A ball on the servo's pin pushes the arm of the pump's swash plate, and we need the bearing between the two. Distances are from the plate's pivot. The arm is ductile iron, with a plain 30.00 mm bore from 87 to 106.5 mm that points at the pivot. The ball is nitrided steel, 23.95 mm across. Its centre slides between 95.1 mm, where the pin leans 2 degrees to the bore, and 99.1 mm, where it leans 16.6 degrees. The pin enters from the outer end, and its neck is 18.5 mm thick. The ball pushes sideways with up to 16.8 kN in normal work, and with 37.7 kN if the plate jams. It moves whenever the flow changes. All of this runs in mineral oil at -20 to 95 °C. We need 3,000 a year.

The ball slides 4 mm along the arm while it swivels, so the bore is straight. A ball in a straight bore touches it only along a narrow line. That asks for a hard surface, so the bush is turned from 100Cr6 tube, hardened to 60 HRC, ground outside and honed inside.

The bore is 24.00 mm before the bush is fitted. Outside it is 30.03 mm, a press fit of 0.03 mm in the iron arm, with chamfered ends to start it. The press closes the bore by about 0.015 mm, which leaves the ball about 0.035 mm of play.

It is 18 mm long, from 88 to 106 mm, and so stays inside the arm at both ends. The ball's line of contact keeps about 7 mm from either end. At full tilt the leaning neck passes the outer edge of the bore with about 0.3 mm to spare. A bush 1.5 mm longer on that side would touch it.

CAD program (FreeCAD, mm):

```python
"""Tilting bush."""

import FreeCAD as App
import Part
from FreeCAD import Vector

ARM_BALL_D = 24
BUSH_D = 30
BUSH_SPAN = (88, 106)


def land(d, start, end, edge=0.5):
    """A diameter with a chamfer at each end."""
    cylinder = Part.makeCylinder(d / 2, end - start, Vector(0, 0, start))
    rims = [e for e in cylinder.Edges if isinstance(e.Curve, Part.Circle)]
    return cylinder.makeChamfer(edge, rims)


def plain(d, start, end):
    return Part.makeCylinder(d / 2, end - start, Vector(0, 0, start))


result = land(BUSH_D + 0.03, *BUSH_SPAN).cut(plain(ARM_BALL_D, *BUSH_SPAN))
Part.show(result)
```
